On its left side, seen from the front, a drone's tilting camera head needs a pivot through which its cable can leave. Datum: tilt axis, distances measured outward from the head's middle, in mm.

The head's halves clamp on the pivot from 8 to 10.2 and turn it with them. It runs in a 6.1 bore in the frame, from 10.45 to 11.8. A cover's inner face is at 14.9.

The cable is a soft bundle of micro-coaxial cores, 1.4 across. It comes out along the axis, then bends straight up at about 14.2, and stays there while the head tilts 80 degrees down. Its plug board is 4.4 wide and already fitted. It passes through the frame's bore, but not through any hole in the pivot, which is put in afterwards.

The head weighs 4 g. The cable must last thousands of tilts. Make 30,000 a year.

Since the plug can't go through, the cable is laid in from the side: a slit 1.1 to 1.2 mm wide runs the whole length of the bush, and the soft bundle is pressed through it. The bore behind it starts at about 2 mm and flares like a trumpet to 7.3 mm, so the cable bends over a curve and not over an edge.

While the head tilts, the cable stays upright and the bush turns under it by 80 degrees. The outer rim is therefore cut away over 130 degrees.

A 6.0 mm journal gives 0.1 mm of play, and a flange 9.2 mm across keeps the bush from moving inward. The inner end has two flats, 3.8 mm apart, for the head to grip. With only 4 g to carry, the slit does no harm. Acetal runs dry in the frame, and a mould makes the flared bore, which a drill could not.

The part in build123d (millimetres):

```python
"""Pivot bush. The left trunnion, about the x axis; x = 0 is the head's middle, outward is -x, up is +z, and the level camera looks toward -y. The camera's lead is laid in through its slit, and bends up in its flared bore."""

import math
from build123d import *

CUT, KEEP = Mode.SUBTRACT, Mode.INTERSECT
HEAD_X = 10.2
GEAR_X = (12, 14.1)
JOURNAL_D, STUB_D, STUB_FLATS, STUB_X = 6, 4.8, 3.8, 8
TRUNNION_END = 14.7


def polar(r, angle, centre=(0, 0)):
    return centre[0] + r * math.cos(math.radians(angle)), centre[1] + r * math.sin(math.radians(angle))


def lean(height, angle):
    return abs(height) * math.tan(math.radians(angle))


def oblong(x0, x1, y0, y1, r=0):
    (x0, x1), (y0, y1) = sorted((x0, x1)), sorted((y0, y1))
    return [(x0, y0, r), (x1, y0, r), (x1, y1, r), (x0, y1, r)]


def belt(circles, z=0):
    """The face inside a line drawn anticlockwise round circles (x, y, r); a negative r is a hollow curve."""
    ahead = [*circles[1:], circles[0]]
    normals = [math.degrees(math.atan2(b[1] - a[1], b[0] - a[0]) - math.acos((a[2] - b[2]) / math.dist(a[:2], b[:2]))) for a, b in zip(circles, ahead)]
    edges = []
    for k, (a, b) in enumerate(zip(circles, ahead)):
        before, after = normals[k - 1], normals[k]
        turn = (after - before) % 360 if a[2] > 0 else -((before - after) % 360)
        if a[2]:
            edges.append(Edge.make_three_point_arc(*((*polar(a[2], before + turn * f, a), z) for f in (0, 0.5, 1))))
        edges.append(Edge.make_line((*polar(a[2], after, a), z), (*polar(b[2], after, b), z)))
    return Face(Wire(edges))


def outline(corners, z=0, inset=0):
    """The face inside a polygon of corners (x, y, radius), drawn in by inset."""
    if sum(a[0] * b[1] - a[1] * b[0] for a, b in zip(corners, [*corners[1:], corners[0]])) < 0:
        corners = corners[::-1]
    circles = []
    for k, (x, y, r) in enumerate(corners):
        here = Vector(x, y)
        u, v = (here - Vector(corners[k - 1][:2])).normalized(), (Vector(corners[(k + 1) % len(corners)][:2]) - here).normalized()
        way = math.copysign(1, u.cross(v).Z)
        radius = way * max(r - way * inset, 0.2) if r else 0
        centre = here + Vector(-u.Y - v.Y, u.X + v.X) * ((inset + radius) / (1 + u.dot(v)))
        circles.append((centre.X, centre.Y, radius))
    return belt(circles, z)


def pad(corners, z0, z1, draft=0, inset=0, on=Plane.XY, mode=Mode.ADD):
    """An outline raised from z0 to z1, narrowing by its draft."""
    if not draft:
        return extrude(on * outline(corners, z0, inset), z1 - z0, dir=on.z_dir, mode=mode)
    return loft([on * outline(corners, z0, inset), on * outline(corners, z1, inset + lean(z1 - z0, draft))], ruled=True, mode=mode)


def rounds(places, z0, z1, d, draft=0, on=Plane.XY, mode=Mode.ADD):
    """Bosses or holes of diameter d at z1, wider toward z0 by their draft."""
    feet = [Plane(on.from_local_coords((p[0], p[1], z0)), x_dir=on.x_dir, z_dir=on.z_dir * math.copysign(1, z1 - z0)).location for p in places]
    with Locations(*feet):
        stand = (Align.CENTER, Align.CENTER, Align.MIN)
        if draft:
            Cone(d / 2 + lean(z1 - z0, draft), d / 2, abs(z1 - z0), align=stand, mode=mode)
        else:
            Cylinder(d / 2, abs(z1 - z0), align=stand, mode=mode)


def turned(profile, at=Location(), mode=Mode.ADD):
    """A profile of (r, z) revolved about the z axis of at."""
    section = at * Plane.XZ.location * Face(Wire.make_polygon([(r, z, 0) for r, z in profile]))
    return revolve(section, Axis(at.position, Plane(at).z_dir), mode=mode)


def sector(r0, r1, a0, a1):
    """The face of a ring between two angles."""
    inner, outer = ([(*polar(r, a), 0) for a in (a0, (a0 + a1) / 2, a1)] for r in (r0, r1))
    return Face(Wire([Edge.make_three_point_arc(*outer), Edge.make_line(outer[2], inner[2]), Edge.make_three_point_arc(*inner[::-1]), Edge.make_line(inner[0], outer[0])]))


ACROSS = Plane.YZ  # sketches in (y, z), raised along x


def stub(x0, x1, play=0, mode=Mode.ADD):
    """The end of a trunnion, with the two flats by which the head turns it; about the x axis."""
    with BuildPart(mode=Mode.PRIVATE) as end:
        rounds([(0, 0)], x0, x1, STUB_D + play, on=ACROSS)
        pad(oblong(-(STUB_FLATS + play) / 2, (STUB_FLATS + play) / 2, -STUB_D, STUB_D), x0, x1, on=ACROSS, mode=KEEP)
    add(end.part, mode=mode)


with BuildPart() as bush:
    turned([(0, -HEAD_X - 0.05), (JOURNAL_D / 2, -HEAD_X - 0.05), (JOURNAL_D / 2, -GEAR_X[0]), (4.6, -GEAR_X[0]), (4.6, -TRUNNION_END), (0, -TRUNNION_END)], ACROSS.location)
    stub(-STUB_X, -HEAD_X - 0.05)
    chamfer(bush.faces().sort_by(Axis.X)[-1].edges(), 0.3)
    with BuildSketch(Plane.XY):
        with BuildLine():
            Polyline((-9.7, 1), (-STUB_X, 0.98), (-STUB_X, 0), (-TRUNNION_END, 0), (-TRUNNION_END, 3.7), (-13.1, 3.65))
            TangentArc((-9.7, 1), (-13.1, 3.65), tangent=(-1, 0.01))
        make_face()
    revolve(axis=Axis.X, mode=CUT)
    extrude(ACROSS.offset(-TRUNNION_END) * sector(2, 5, -15, 115), TRUNNION_END - 13.1, dir=(1, 0, 0), mode=CUT)
    pad(oblong(-0.6, 0.6, -5, 0), -TRUNNION_END, -STUB_X, 0.5, on=ACROSS, mode=CUT)

result = bush.part
```
